The hip head links an exoskeleton's hip fork to the thigh rod; it swings with the thigh and lets the rod twist 20° each way. 200 a year.

Datum: hip pin, z up along the thigh.

- Fork: slot 18.2 wide, 12 mm pin. Two flanged bushes fit the pin: outside 14, sleeve 6, flange 1 thick and 20 across. Seen from the thigh, the fork offers a stop face 13 above the pin, falling 20° to the front, at 120° forward; and one 12 behind the pin, parallel to the thigh, at 30° back. The fork's cheeks are rounded 11.5 from the pin, and at 120° forward their noses reach 12 below it in front. The fork's underside needs room behind the pin as the thigh swings back.
- Rod: 16 mm, its end 31 below the pin, standing on a 1 mm disc. It turns in two bushes of 18 outside, 15 long and 12 long, the lower with a 24 mm flange. A 4 mm cross pin, 24 long, sits 49.5 below the pin, fore and aft.

Load: 345 N up and 55 N m sideways, doubled by a misstep.

One round bar does both jobs: a tongue above for the fork, a socket below for the rod. I turn it from 7075, 24 mm in diameter, then mill the tongue and anodise the piece.

The tongue is 16 thick, which leaves 0.1 beside each bush flange in the 18.2 slot. The socket is bored 18 for the rod's bushes and 34 deep, so that the disc lies on its floor. Its ring section has a modulus of 0.93 cm³: 55 N m gives 59 MPa, and a misstep 118. The tongue is weaker where the bushes' bore crosses it: 0.28 cm³ is left, and even the whole moment there gives 199 MPa, and a misstep 397. 7075-T6 yields at about 500.

Both stops are part of the tongue. Its back, 12 from the pin, lands at 30 degrees behind. A flat toe on its end, 13 from the pin and falling 20 degrees to the front, lands at 120 forward. Behind the pin the shoulder falls from 12 to 26 below it, to pass under the fork.

The cross pin goes through front and rear, near the neutral line of the sideways bending, and is as long as the head is thick.

The model, in build123d:

```python
"""Hip head."""

import math
from build123d import *

CHAMFER = 0.5
PIN_D = 4
PIVOT_SEAT = 14
TONGUE_T = 16  # the hip's bushes carry the sideways moment: 86 MPa at their edges under 55 N m
FORK_FLOOR = 13  # the tongue's slot ends so far from the pin
HEAD_D = 24
HEAD_L = 64
HEAD_SHOULDER = 12
HEAD_SLOPE = 31
TOE_L, TOE_SLOPE = 4, 20  # the flexion stop: a flat on the tongue's end, falling to its front
HEAD_RING_Z, HEAD_RING_W, HEAD_RING_DEPTH = -54, 1, 0.3
SWIVEL_SEAT = 18
SWIVEL_DEPTH = 34
SWIVEL_PIN_Z = -49.5


def polar(radius, degrees):
    return Vector(radius, 0).rotate(Axis.Z, degrees)


def ring(outer, bore, length):
    with BuildPart() as piece:
        with BuildSketch():
            Circle(outer / 2)
            Circle(bore / 2, mode=Mode.SUBTRACT)
        extrude(amount=length)
    return piece.part


def turned(*profile):
    """A round piece from its half section (radius, z)."""
    with BuildPart() as piece:
        with BuildSketch(Plane.XZ):
            with BuildLine():
                Polyline(*profile, close=True)
            make_face()
        revolve(axis=Axis.Z)
    return piece.part


def outline(*points):
    with BuildSketch() as shape:
        with BuildLine():
            Polyline(*points, close=True)
        make_face()
    face = shape.face()
    return face if face.normal_at().Z > 0 else -face


HEAD_OUTSIDE = [(HEAD_D / 2 - CHAMFER, -HEAD_L), (HEAD_D / 2, CHAMFER - HEAD_L), (HEAD_D / 2, HEAD_D / 2)]
HEAD_BORE = [(SWIVEL_SEAT / 2 + CHAMFER, -HEAD_L), (SWIVEL_SEAT / 2, CHAMFER - HEAD_L), (SWIVEL_SEAT / 2, SWIVEL_DEPTH - HEAD_L)]
HEAD_PIN_SEAT = Plane((0, -HEAD_D / 2, SWIVEL_PIN_Z), z_dir=(0, -1, 0))

r, slope = HEAD_D / 2, math.radians(TOE_SLOPE)
toe = Vector(-r, (FORK_FLOOR - r * math.sin(slope)) / math.cos(slope))
with BuildPart() as head:
    add(turned((0, r), *reversed(HEAD_OUTSIDE), *HEAD_BORE, (0, SWIVEL_DEPTH - HEAD_L)))
    for face in (Plane.YZ.offset(TONGUE_T / 2), Plane.YZ.offset(-TONGUE_T / 2 - r)):  # the shoulder falls away behind, to pass under the fork
        with BuildSketch(face):
            add(outline((-r - 1, -HEAD_SHOULDER), (0, -HEAD_SHOULDER), (r, -HEAD_SLOPE), (r + 1, -HEAD_SLOPE), (r + 1, r + 1), (-r - 1, r + 1)))
        extrude(amount=r, mode=Mode.SUBTRACT)
    with BuildSketch(Plane.YZ):
        Rectangle(2 * HEAD_D, HEAD_D, align=(Align.CENTER, Align.MIN))
        with Locations((0, -0.5)):
            Circle(r + 0.2, mode=Mode.SUBTRACT)
        add(outline((0, 0), (-r - 1, 0), toe - polar(1, TOE_SLOPE), toe + polar(TOE_L, TOE_SLOPE), (0, r - 0.3)), mode=Mode.SUBTRACT)
        Circle(PIVOT_SEAT / 2)
    extrude(amount=r, both=True, mode=Mode.SUBTRACT)
    with Locations((0, 0, HEAD_RING_Z)):
        add(ring(HEAD_D + 1, HEAD_D - 2 * HEAD_RING_DEPTH, HEAD_RING_W), mode=Mode.SUBTRACT)
    with Locations(HEAD_PIN_SEAT):
        Hole(PIN_D / 2)

result = head.part
```
